A toothed belt lies stretched along the front of a printer's horizontal beam, and a carriage pulls itself along it. This part holds the belt's right end and lets it be tightened. Datum: the belt's centre line, and the inner edge of the grip.

- Belt HTD 5M, 15 mm wide, teeth toward the beam; the land between its teeth runs 10 mm in front of the beam.
- A cap 35 mm long presses the belt on, by M4 screws 8 and 27 mm from the inner edge, 13 mm above and below the line.
- The beam has an 8.2 mm slot behind the belt's line, for M5 nuts.
- An M5 x 25 draw screw comes through a 6 mm plate whose near face is 74 mm from the inner edge. Its axis is 9 mm below the line and 5 mm in front of the beam.
- Take-up: 10 mm.
- Pull: 300 N.
- 400 a year.

A 10 mm plate of 6061-T6 fills the space between beam and belt exactly, so the belt runs straight onto it. The blank is cut by laser. Seven grooves, 3 mm wide and 2.2 deep at 5 mm pitch, are milled across it, so each belt tooth carries 300 / 7 = 43 N. Four M4 threads take the cap.

The plate is 64 mm long, which leaves the 10 mm of take-up before the end plate. Two M5 clearance holes lie 13 mm apart on the slot's line. With their screws loose they guide the plate along the slot, although the draw screw pulls 9 mm off the belt's line; then they are tightened and carry the load.

The draw screw's thread is 20 mm deep. A 25 mm screw through 6 mm of plate starts with 9 mm engaged and ends with 19, so it never bottoms. The plate reaches 33 mm below the belt's line.

The model, in FreeCAD:

```python
"""Belt tensioner. The draw screw pulls it along the beam's slot; then it is screwed tight."""

import FreeCAD as App
import Part
from FreeCAD import Vector

UP = Vector(0, 0, 1)
RIGHT = Vector(1, 0, 0)
CLEARANCE = {3: 3.4, 4: 4.5, 5: 5.5, 6: 6.6, 8: 9}
PITCH = {3: 0.5, 4: 0.7, 5: 0.8, 6: 1, 8: 1.25, 12: 1}  # M12 is the fine thread


def spots(points, z):
    return [Vector(x, y, z) for x, y in points]


def grid(xs, ys):
    return [(x, y) for x in xs for y in ys]


def pair(half, middle=0):
    return (middle - half, middle + half)


def row(pitch, count, middle=0):
    return [middle + (k - (count - 1) / 2) * pitch for k in range(count)]


BELT_PITCH = 5
GROOVE_W, GROOVE_L, GROOVE_DEPTH, CLAMP_TEETH = 3, 18, 2.2, 7
ANCHOR_L, ANCHOR_T, ANCHOR_HALF, TENSIONER_DROP = 64, 10, 18, 33
DRAW_AT = -9
DRAW_THREAD = 20
CAP_L = CLAMP_TEETH * BELT_PITCH
CAP_HOLES = grid((8, 27), pair(13))
ANCHOR_HOLES = grid((43, 56), (0,))
CORNER_R = 3


def panel(x, y, thickness, r=CORNER_R):
    box = Part.makeBox(x[1] - x[0], y[1] - y[0], thickness, Vector(x[0], y[0], 0))
    corners = [e for e in box.Edges if e.BoundBox.ZLength > thickness / 2]
    return box.makeFillet(r, corners)


def bores(d, places, depth, way=UP):
    """Cylinders that go into the face; way points out of it."""
    return [Part.makeCylinder(d / 2, depth, place, way * -1) for place in places]


def clearance(m, places, depth, way=UP):
    return bores(CLEARANCE[m], places, depth, way)


def tapped(m, places, depth, way=UP, blind=False):
    """A blind thread is drilled three pitches deeper."""
    holes = bores(m, places, depth, way)
    if blind:
        holes += bores(round(m - PITCH[m], 1), places, depth + 3 * PITCH[m], way)
    return holes


def belt_grooves(middles, top):
    r = GROOVE_W / 2
    straight = GROOVE_L / 2 - r
    grooves = []
    for x, y in middles:
        a = Vector(x + r, y - straight, top)
        b = Vector(x + r, y + straight, top)
        c = Vector(x - r, y + straight, top)
        d = Vector(x - r, y - straight, top)
        outline = Part.Wire([
            Part.LineSegment(a, b).toShape(),
            Part.Arc(b, Vector(x, y + GROOVE_L / 2, top), c).toShape(),
            Part.LineSegment(c, d).toShape(),
            Part.Arc(d, Vector(x, y - GROOVE_L / 2, top), a).toShape(),
        ])
        grooves.append(Part.Face(outline).extrude(Vector(0, 0, -GROOVE_DEPTH)))
    return grooves


ANCHOR_GROOVES = grid(row(BELT_PITCH, CLAMP_TEETH, CAP_L / 2), (0,))


def belt_anchor(drop):
    anchor = panel((0, ANCHOR_L), (-drop, ANCHOR_HALF), ANCHOR_T)
    anchor = anchor.cut(belt_grooves(ANCHOR_GROOVES, ANCHOR_T))
    anchor = anchor.cut(tapped(4, spots(CAP_HOLES, ANCHOR_T), ANCHOR_T))
    return anchor.cut(clearance(5, spots(ANCHOR_HOLES, ANCHOR_T), ANCHOR_T))


tensioner = belt_anchor(TENSIONER_DROP)
draw_hole = tapped(5, [Vector(ANCHOR_L, DRAW_AT, ANCHOR_T / 2)], DRAW_THREAD, RIGHT, blind=True)

result = tensioner.cut(draw_hole)
Part.show(result)
```
